The user of a clean-air cabinet looks through this panel, which hangs from hinges and carries a second, folding panel of about 0.9 kg below it. From mid-width and the top hinge axis, measured down the slope, the lower hinge axis is at 252 mm. Hinge screws, M5, come at ±289 and ±319 mm, in rows at 15 and 237 mm. A magnetic catch needs an M4 screw 367 mm to the left at 62 mm. Posts at the sides leave 776 mm between them, with lips behind that start 375 mm from the middle and stop the panel. The room varies from 10 to 40 °C, and the metal hinges fix the screw spacing. 1,000 a year.

The panel must be clear, light and cheap to pierce, which suits 5 mm cast acrylic. A laser cuts outline and holes in one pass and leaves clear edges, so nothing needs polishing. There is no bend.

It is 772 x 250 mm: 2 mm clear of each post, 11 mm lapped on each lip, and 1 mm short of both hinge axes. Corners are rounded to 6 mm, since sharp ones chip.

Acrylic grows about 0.07 mm per metre and degree. Over 30 °C a hinge 304 mm from the middle sees 0.64 mm of movement. The eight hinge holes are therefore 6.5 mm for M5 screws, 0.75 mm free all round, so the screws don't load the hole edges. The catch has a single screw, and its hole is 4.5 mm.

CAD program (build123d, mm):

```python
"""Upper leaf."""

from build123d import *

DEPTH = 580
HEIGHT = 681
CLEAR = {2.2: 2.6, 3: 3.4, 4: 4.5, 5: 5.5}
BACK = DEPTH / 2
HOOD_H, HOOD_D = 172, 505
HOOD_Z = HEIGHT - HOOD_H
FASCIA = BACK - HOOD_D
LEAN = 8.5
AXIS, ACRYLIC = 7, 5
LEAF_W = 772
LEAF_GAP = 2
LEAF_R = 6
FOLD = 252
ARM_S = 360
ARM_H = 146
ARM_TOP = 160
ARM_BOTTOM = 200
ARM_R = 40
HINGE_X = 304
HINGE_T = 6
HINGE_PITCH = 30
KNOB_X, KNOB_S = 367, 190
UPRIGHT = Rot(90, 0, 0)
AT_FRONT = Pos(0, FASCIA - AXIS, HOOD_Z) * Rot(-LEAN, 0, 0)
AT_FOLD = AT_FRONT * Pos(0, 0, -FOLD)
AT_LEAVES = AT_FRONT * Pos(0, AXIS, 0) * UPRIGHT
AT_HINGES = [at * Pos(x, 0, 0) for at in (Pos(0, FASCIA - AXIS, HOOD_Z), AT_FOLD) for x in (-HINGE_X, HINGE_X)]
AT_FLAPS = [at * Pos(x, 0, 0) for at in (AT_FRONT, AT_FOLD) for x in (-HINGE_X, HINGE_X)]
AT_MAGNETS = [AT_LEAVES * Pos(-KNOB_X, -FOLD + s * KNOB_S, 0) for s in (1, -1)]
HINGE_ROWS = [at * Pos(0, AXIS - HINGE_T, s * HINGE_PITCH / 2) * UPRIGHT for ats, s in ((AT_HINGES, 1), (AT_FLAPS, -1)) for at in ats]
FASCIA_SCREWS, LEAF_SCREWS = [[row * Pos(s * HINGE_PITCH / 2, 0, 0) for row in rows for s in (-1, 1)] for rows in (HINGE_ROWS[:2], HINGE_ROWS[2:])]


def pierce(home, places, d):
    """Holes at places of the product, in the piece that stands at home."""
    with Locations(*[home.inverse() * place for place in places]):
        Cylinder(d / 2, 24, mode=Mode.SUBTRACT)


top = LEAF_GAP / 2
bottom = FOLD - LEAF_GAP / 2
screws = LEAF_SCREWS[:8]
studs = AT_MAGNETS[:1]
ports = ()

with BuildPart() as leaf:
    with BuildSketch():
        with Locations((0, -(top + bottom) / 2)):
            RectangleRounded(LEAF_W, bottom - top, LEAF_R)
        for x in ports:
            with BuildSketch(mode=Mode.PRIVATE) as port:
                Polygon((-ARM_BOTTOM / 2, -ARM_H / 2), (ARM_BOTTOM / 2, -ARM_H / 2), (ARM_TOP / 2, ARM_H / 2), (-ARM_TOP / 2, ARM_H / 2), align=None)
                fillet(port.vertices(), ARM_R)
            with Locations((x, -ARM_S)):
                add(port.sketch, mode=Mode.SUBTRACT)
    extrude(amount=-ACRYLIC)
    pierce(AT_LEAVES, screws, 6.5)  # oversize, so that the acrylic can move
    pierce(AT_LEAVES, studs, CLEAR[4])

result = leaf.part
```
